In a rotary actuator, air at up to 1.0 MPa pushes a vane round a chamber of 35 mm bore and 30 mm length. This part is the vane and the output shaft. Datum: the chamber's middle.

- A bonded rubber lip needs 1.5 mm between the vane's edges and the chamber's walls.
- A fixed seal rubs on a hub of 12 mm.
- O-rings for a 10 mm journal sit 15.8 to 17.8 mm either side of the middle; fitted, they are 9.6 mm inside and must slide on without a sleeve.
- Bearings with 8 mm bore begin at 19.05 mm on both sides and take 25 N of thrust.
- Output end: 8 g6, to 49 mm in front, with a flat 1 mm deep and 12 mm long on the vane's side.
- Rear end: 8 g6, to 36 mm, with a flat 1 mm deep from 25.5 mm on, facing away from the vane. A stop lever there brings blows of 8.6 N m.
- 10,000 a year.

The rear end settles the material: 8.6 N m on 8 mm gives 16 × 8,600 / (π × 8³) = 86 MPa in torsion, more beside the flat, and it comes at every stroke. Toughened 42CrMo4 bears that. Vane and shaft are one forging, so no joint between them can work loose or leak.

The blade is 4 mm thick, 27 mm long and reaches 16 mm out, which leaves the rubber its 1.5 mm. Radii of 5 mm lead it into the hub. At 1.0 MPa it bends with only about 17 MPa where they end.

The 10 mm journals end in shoulders at 19.025 mm. These meet the bearings' inner rings and leave 0.05 mm of float in all. A 20 degree cone from 9.2 mm leads each O-ring up to the journal, starting below its 9.6 mm bore.

Journals and ends are ground between centres, and the hub is polished for the seal that rubs on it.

The part in build123d (millimetres):

```python
"""Vane shaft."""

from math import radians, tan
from build123d import *

BODY_L = 40
PLATE_T = 9
BORE_D, CHAMBER_L, CHAMBER_AT = 35, 30, 18
BEARING_ROOM = 0.05
BACKUP_L = 4
SHAFT_D, SHAFT_PLAY, SHAFT_OUT = 8, 0.01, 22  # both ends 8 g6
FLAT_DEPTH, FLAT_L = 1, 12
TIP_CHAMFER, CENTRE_D = 0.5, 2.5
SHAFT_REAR, REAR_FLAT_L = 14, 10.5  # the rear flat faces away from the vane
HUB_D, JOURNAL_D, END_FLOAT = 12, 10, 0.05
CONE_D, CONE_ANGLE = 9.2, 20  # leads the O-ring on to the journal, from under its fitted bore of 9.6
VANE_T, VANE_ROOT_R = 4, 5
SEAL_GAP = 1.5  # filled by rubber between the steel and the chamber's walls
VANE_L, VANE_R = CHAMBER_L - 2 * SEAL_GAP, BORE_D / 2 - SEAL_GAP
TIP_Z, TAIL_Z = -(CHAMBER_AT + PLATE_T + SHAFT_OUT), BODY_L + SHAFT_REAR - CHAMBER_AT
JOURNAL_Z = CHAMBER_L / 2 + BACKUP_L + BEARING_ROOM - END_FLOAT / 2
FLAT_X = SHAFT_D / 2 - FLAT_DEPTH


def slope(length, angle):
    return length * tan(radians(angle))


def section(points, plane=Plane.XZ):
    """A closed outline; on Plane.XZ it is a half section (radius, z) to revolve. A third number rounds that corner."""
    with BuildSketch(plane, mode=Mode.PRIVATE) as sketch:
        with BuildLine():
            Polyline([p[:2] for p in points], close=True)
        make_face()
        for x, y, radius in (p for p in points if len(p) == 3):
            fillet(sketch.vertices().sort_by_distance((x, y, 0))[0], radius)
    return sketch.sketch


def vane_outline():
    """Hub and blade, seen along the shaft."""
    with BuildSketch(mode=Mode.PRIVATE) as sketch:
        Circle(HUB_D / 2)
        Rectangle(VANE_R, VANE_T, align=(Align.MIN, Align.CENTER))
        fillet(sketch.vertices().filter_by_position(Axis.X, 0, HUB_D / 2), VANE_ROOT_R)
    return sketch.sketch


r, centre = (SHAFT_D - SHAFT_PLAY) / 2, slope(CENTRE_D / 2, 60)
journal, shoulder, cone = JOURNAL_D / 2, CONE_D / 2, slope((JOURNAL_D - CONE_D) / 2, 90 - CONE_ANGLE)
with BuildPart() as shaft:
    revolve(section([(0, TIP_Z + centre), (CENTRE_D / 2, TIP_Z), (r - TIP_CHAMFER, TIP_Z), (r, TIP_Z + TIP_CHAMFER), (r, -JOURNAL_Z),
                     (shoulder, -JOURNAL_Z), (journal, cone - JOURNAL_Z), (journal, JOURNAL_Z - cone), (shoulder, JOURNAL_Z),
                     (r, JOURNAL_Z), (r, TAIL_Z - TIP_CHAMFER), (r - TIP_CHAMFER, TAIL_Z), (CENTRE_D / 2, TAIL_Z), (0, TAIL_Z - centre)]), Axis.Z)
    extrude(vane_outline(), VANE_L / 2, both=True)
    output_flat = [(FLAT_X, TIP_Z), (FLAT_X, TIP_Z + FLAT_L), (FLAT_X + r, TIP_Z + FLAT_L + r), (FLAT_X + r, TIP_Z)]
    extrude(section(output_flat), r, both=True, mode=Mode.SUBTRACT)
    with Locations((-FLAT_X, 0, TAIL_Z)):
        Box(r, SHAFT_D, REAR_FLAT_L, align=(Align.MAX, Align.CENTER, Align.MAX), mode=Mode.SUBTRACT)

result = shaft.part
```
